We need the fixed journal on which the upper eyes of a power wheelchair's suspension struts and the eye of its seat-tilt actuator turn, and also the two seat pivots. Take the middle of the eye as datum. The eye is 32.5 mm long with a 16.00 mm bore; the seat pivots' bushes have the same bore in a 32 mm block. A lug stands on each side, nominally 17.5 mm from the middle, but welding can move the total gap by 1 mm either way. Hardened shims, 10.5 × 22 mm and 0.5 to 1.5 mm thick, are available for each end. An M10 bolt through both lugs is drawn up to 25 kN. The strut at its stop loads the eye with 2.4 kN, and the parts on the journal rock through up to 20°. Splashed water gets in. Ten a year.

The bolt has to clamp something solid, or it would pinch the eye. So the sleeve is 33 mm long, 0.5 mm longer than the eye, and the eye stays free when the lugs are tight. At the nominal 35 mm gap a 1 mm shim fills each end; other shims take up the welding's scatter.

The outside is 15.96 mm, which leaves 0.04 mm of play in the bore. The strut then presses on it with 2,400 / (16 × 32.5) = 4.6 MPa. The bore is 11 mm, to pass the M10 bolt.

That leaves a ring of 105 mm², which 25 kN squeezes with 238 MPa. Cold-drawn free-cutting steel 11SMnPb30 bears this, and it turns cleanly. Each sleeve is turned and parted off in one chucking, without any other feature. The steel stays bare, so it needs grease against the water.

The model, in FreeCAD:

```python
"""Eye sleeve; z = 0 is one end, and the middle of the eye lies at z = 16.5."""

import FreeCAD as App
import Part
from FreeCAD import Vector

CLEAR = {2: 2.4, 2.5: 2.9, 3: 3.4, 4: 4.5, 5: 5.5, 6: 6.6, 8: 9, 10: 11}
RUNNING = 0.04
EYE_D = 16
EYE_LENGTH = 33


def sleeve(bore, d, length):
    outer = Part.makeCylinder(d / 2, length)
    return outer.cut(Part.makeCylinder(bore / 2, length))


def make_eye_sleeve():
    return sleeve(CLEAR[10], EYE_D - RUNNING, EYE_LENGTH)


result = make_eye_sleeve()
Part.show(result)
```
